When our field robot is hoisted, two lifting lugs pull up on the middle of one cross rail with about 1,350 N. That rail is too weak to take it alone. This piece links it to the next rail behind, so that the second rail helps; a similar link runs forward.

The two rails are 40 mm square, with 340 mm between centrelines, so 300 mm is clear. The piece runs between them on the robot's centreline and is welded to both. It must stay flush above and below, as cables cross over it and other parts pass beneath.

Assume that it carries a third of the lift, 450 N. The frame is coated and stands in the rain. Twelve a year.

The piece works as a short beam between two rails. If one end held it alone, 450 N over the clear 300 mm would give 135 N m. A 40 × 40 mm tube with a 2 mm wall has a modulus of 3.67 cm³ and sees 37 MPa. That is well under the 105 MPa or so at which 6061 yields beside a weld, so a thicker wall would only add mass.

It is 6061-T6 tube sawn square to 300 mm. At 40 mm deep it matches both rails and can be welded all round.

Those welds shut both ends. A single 4 mm hole in the middle of the underside lets hot air out during welding and water out afterwards. At twelve a year, a saw cut and one drilled hole are all that it needs.

The model, in CadQuery:

```python
"""Long spine rib."""

import cadquery as cq

RAIL, RAIL_CORNER = 40, 2
LIGHT_WALL = 2
LEG_RAIL_PITCH = 200
FRONT_LEG_RAIL_Y = (490, 490 + LEG_RAIL_PITCH)
ARM_RAIL_Y, ARM_RAIL_PITCH = -80, 230
VENT_D = 4
SPINE_RIB_Y = (ARM_RAIL_Y + ARM_RAIL_PITCH, *FRONT_LEG_RAIL_Y)  # two ribs share the front lifting lugs' load among these rails


def spine_rib(start, end):
    length = end - start - RAIL
    bore = RAIL - 2 * LIGHT_WALL
    vent = cq.Workplane("XY", origin=(0, 0, -RAIL / 2)).circle(VENT_D / 2).extrude(2 * LIGHT_WALL)  # vent and drain
    return (
        cq.Workplane("XY")
        .box(length, RAIL, RAIL)
        .edges("|X")
        .fillet(RAIL_CORNER)
        .cut(cq.Workplane("XY").box(length, bore, bore))
        .cut(vent)
    )


result = spine_rib(*SPINE_RIB_Y[:2])
```
